The hoist motor of a toy crane hangs beside its mast. This part connects the two.

- Datum: the mast's front face, on its centre line, at motor height. The mast is 10 mm wide and has 2.2 mm holes at heights -5, 0 and +5 mm, for M2 screws right through it.
- The motor's front face is flush with the mast's. Its axis is 18.5 mm to the left; diameter 24.4 mm, mass 21 g.
- The motor has a central boss 6.2 x 1.7 mm and two M2 threads, 2.4 mm deep, 8.5 mm above and below its axis. The screws are M2 x 4.
- A pulley on the motor's shaft begins 2.5 mm in front of the datum face. Its belt runs up to a pulley on the mast.
- Indoor use; 3,000 a year.

Because motor and mast present their faces in one plane, a flat plate joins them without a step. That makes it a laser job in 2 mm acrylic sheet, with no tool.

The 2 mm thickness settles three things. The pulley keeps 0.5 mm of air, the motor's 1.7 mm boss doesn't stand through, and an M2 x 4 screw enters the motor by 2 mm of its 2.4 mm thread.

A 6.5 mm hole clears the boss by 0.15 mm all round. All screw holes are 2.2 mm, which leaves 0.1 mm round an M2 screw, so it is the motor's two screws that locate it. Two screws hold the plate to the mast, 10 mm apart, so the belt's pull can't swing the motor round a single screw; the middle hole stays free.

The outline follows the motor's 12.2 mm radius on the left and is 20 mm high at the mast. Fillets of 20 mm radius join the two, since acrylic cracks from sharp inner corners.

CAD program (CadQuery, mm):

```python
"""Motor plate."""

import math
import cadquery as cq

SHEET = 2                       # thickness of the acrylic sheet
M2_CLEAR = 2.2
BEAM = 10
PITCH = 5
HOIST_MOTOR_X, MOTOR_PLATE_W, MOTOR_PLATE_END = -18.5, 20, 4.6
MOTOR_D = 24.4
MOTOR_BOSS_D = 6.2
MOTOR_SCREWS = 17


def polar(r, degrees):
    return r * math.cos(math.radians(degrees)), r * math.sin(math.radians(degrees))


nose, half, waist = MOTOR_D / 2, MOTOR_PLATE_W / 2, -BEAM / 2
leave = polar(nose, 79)
upper, lower = (HOIST_MOTOR_X + leave[0], leave[1]), (HOIST_MOTOR_X + leave[0], -leave[1])

plate = (
    cq.Workplane("XY")
    .moveTo(*upper)
    .threePointArc((HOIST_MOTOR_X - nose, 0), lower)
    .lineTo(waist, -half)
    .lineTo(MOTOR_PLATE_END, -half)
    .lineTo(MOTOR_PLATE_END, half)
    .lineTo(waist, half)
    .close()
    .extrude(SHEET)
)
plate = plate.edges("|Z and >X").fillet(0.5)
plate = plate.edges("|Z").filter(lambda e: abs(e.Center().x - waist) < 0.01).fillet(20)

screws = [(0, k * PITCH) for k in (-1, 0, 1)] + [(HOIST_MOTOR_X, s * MOTOR_SCREWS / 2) for s in (-1, 1)]
plate = (
    plate.faces(">Z")
    .workplane(origin=(0, 0, 0))
    .pushPoints(screws)
    .hole(M2_CLEAR)
    .pushPoints([(HOIST_MOTOR_X, 0)])
    .hole(MOTOR_BOSS_D + 0.3)
)

result = plate
```
